Line and neutral of an AC cable connector each need a contact that joins a stranded core to a port pin. Distances are from the contact's seating shoulder: the pin comes from below, the core from above.

1. The pin is 4 mm across and its tip stops 3.5 mm below the shoulder.
2. The earth socket's mouth is 11 mm below. This one must meet its pin at least 1 mm later.
3. The plastic housing gives a 6 mm round room below the shoulder and a 9.15 mm room above it, closed at 11.1 mm. A key, 1.75 mm high, stands 3.85 mm off the axis on the screw's side.
4. An M4 set screw enters from the side, 6.8 mm up, and is tightened to 1 N·m.
5. Cores are 2.5 to 6 mm², in ferrules 10 to 12 mm long.
6. It carries 40 A continuously, warm, with repeated plugging.

We need 400,000 a year.

A solid turned piece has no joint between core and pin, and gives the screw real thread, which thin strip would not. I use free-cutting phosphor bronze for its spring, and silver plate it.

The terminal is 9 mm across with a 4.5 mm bore, 10.5 mm deep. That leaves 2.25 mm of thread at the thinnest place. At 1 N·m the screw pushes with about 1 / (0.2 × 0.004) = 1,250 N.

Below the shoulder, two crossed slits 9 mm long make four leaves. The bore is relieved to 4.3 mm, so the leaves are 0.55 mm thick and bend easily. Only a short 3.85 mm land near the mouth grips the pin. The leaves' section is 7.3 mm², or 5.5 A/mm² at 40 A.

The socket is 9.5 mm long, so it meets its pin 1.5 mm after earth. A flat 3.7 mm off the axis fits the housing's key and sets the screw hole toward its opening.

CAD program (CadQuery, mm):

```python
"""Power contact."""

import cadquery as cq

SOCKET_D = 5.4
SOCKET_L = 9.5
TERMINAL_D = 9
TERMINAL_L = 11
BREAK = 0.2
ROOT_R = 0.4
GRIP_D, GRIP_L, PILOT_D, PILOT_DEPTH, MOUTH_CHAMFER, SLIT_W, SLIT_L = 3.85, 1, 3.6, 9.2, 0.3, 0.5, 9
RELIEF_D, RELIEF_RAMP = 4.3, 1.2
WIRE_D, WIRE_DEPTH, WIRE_CHAMFER = 4.5, 10.5, 0.5  # takes gauge B5 of IEC 60947-1
TAP_DRILL, TAP_PAST, DRILL_PAST = 3.3, 1, 2.1  # tap and drill run this far past the axis
FLAT_X, FLAT_L = 3.7, 2  # a flat keys the contact with its screw behind the access hole
SCREW_D = 4
SCREW_H = 6.8
ON_FLOOR = (True, True, False)

socket_l = SOCKET_L

r, barrel, grip, pilot, relief, wire = (d / 2 for d in (SOCKET_D, TERMINAL_D, GRIP_D, PILOT_D, RELIEF_D, WIRE_D))
mouth, floor = -socket_l, TERMINAL_L - WIRE_DEPTH
outside = [(r - BREAK, mouth), (r, mouth + BREAK), (r, 0), (barrel, 0), (barrel, TERMINAL_L - BREAK), (barrel - BREAK, TERMINAL_L)]
wire_bore = [(wire + WIRE_CHAMFER, TERMINAL_L), (wire, TERMINAL_L - WIRE_CHAMFER), (wire, floor), (0, floor)]
pin_bore = [(0, PILOT_DEPTH), (pilot, PILOT_DEPTH), (pilot, SLIT_L), (relief, SLIT_L),
            (relief, GRIP_L + RELIEF_RAMP), (grip, GRIP_L), (grip, MOUTH_CHAMFER), (grip + MOUTH_CHAMFER, 0)]
section = (
    cq.Sketch()
    .polygon([*outside, *wire_bore, *[(x, mouth + depth) for x, depth in pin_bore], outside[0]])
    .vertices(cq.selectors.NearestToPointSelector((r, 0, 0)))
    .fillet(ROOT_R)
)
body = cq.Workplane("XZ").placeSketch(section).revolve(360, (0, 0, 0), (0, 1, 0))

slit = cq.Workplane("XY", origin=(0, 0, mouth)).box(TERMINAL_D, SLIT_W, SLIT_L, centered=ON_FLOOR)
body = body.cut(slit).cut(slit.rotate((0, 0, 0), (0, 0, 1), 90))

# screw hole and key flat
screw_plane = cq.Workplane("YZ", origin=(barrel, 0, SCREW_H))
body = (
    body
    .cut(screw_plane.circle(SCREW_D / 2).extrude(-(barrel + TAP_PAST)))
    .cut(screw_plane.circle(TAP_DRILL / 2).extrude(-(barrel + DRILL_PAST)))
    .cut(cq.Workplane("XY", origin=(FLAT_X + barrel / 2, 0, 0)).box(barrel, TERMINAL_D, FLAT_L, centered=ON_FLOOR))
)

result = body
```
